An air tool is stored and shipped with its hose off, and grit in the inlet would ruin its valve. Please design the closure for that inlet.

The port is a female G1/4 thread with an 11.8 mm core. It has 12 mm of full thread, and more depth behind. It opens in the middle of a flat hexagon face, 19 mm across flats, and the closure should not overhang those flats. It must go in and come out by hand, with gloves on and without tools, and stay put when the tool is shaken in a drawer. It sees no air pressure. Oil, water and dust are normal. Users lose them, so it has to be very cheap. We need 10,000 a year.

A push fit is quicker than a thread and needs no unscrewing from the mould. The plug is injection moulded in LDPE, which is soft enough to wedge on the thread's crests and stands oil and water.

The stub is 12 mm long. It tapers from 12.3 mm under the cap to 11.83 mm near the tip, so it grips the 11.8 mm core more tightly the further it goes in. The last millimetre narrows to 11.2 mm to find the hole. The stub is hollow, with walls of about 1.1 to 1.5 mm behind that lead, so that it can give and cools evenly in the mould.

The cap is 16 mm across and 2.5 mm thick, inside the 19 mm flats. Forty small flutes round its edge give a glove some hold.

CAD program (FreeCAD, mm):

```python
"""Dust plug. X = 0 under the ribbed cap; the hollow, tapered stub wedges on the crests of the G1/4 thread."""

import FreeCAD as App
import Part
from FreeCAD import Vector

EDGE = 0.5
PIPE_DRILL = 11.8
CAP_D, CAP_T, CAP_RIBS = 16, 2.5, 40
CAP_STUB, CAP_WALL = 12, 1.1


def radii(outline):
    return [Vector(x, d / 2, 0) for x, d in outline]


def turn(*outline):
    """Revolves a closed outline of (x, diameter) about X."""
    points = radii(outline)
    face = Part.Face(Part.makePolygon(points + points[:1]))
    return face.revolve(Vector(0, 0, 0), Vector(1, 0, 0), 360)


plug = turn((-CAP_T, 0), (-CAP_T, CAP_D - 2 * EDGE), (EDGE - CAP_T, CAP_D), (0, CAP_D), (0, PIPE_DRILL + 0.5), (CAP_STUB - 1, PIPE_DRILL + 0.03),
            (CAP_STUB, PIPE_DRILL - 0.6), (CAP_STUB, PIPE_DRILL - 2 * CAP_WALL), (0, PIPE_DRILL - 2 * CAP_WALL - 0.3), (0, 0))
groove = Part.makeCylinder(0.4, CAP_T, Vector(-CAP_T, 0, CAP_D / 2 + 0.1), Vector(1, 0, 0))
grooves = [groove.rotated(Vector(0, 0, 0), Vector(1, 0, 0), i * 360 / CAP_RIBS) for i in range(CAP_RIBS)]

result = plug.cut(grooves)
Part.show(result)
```
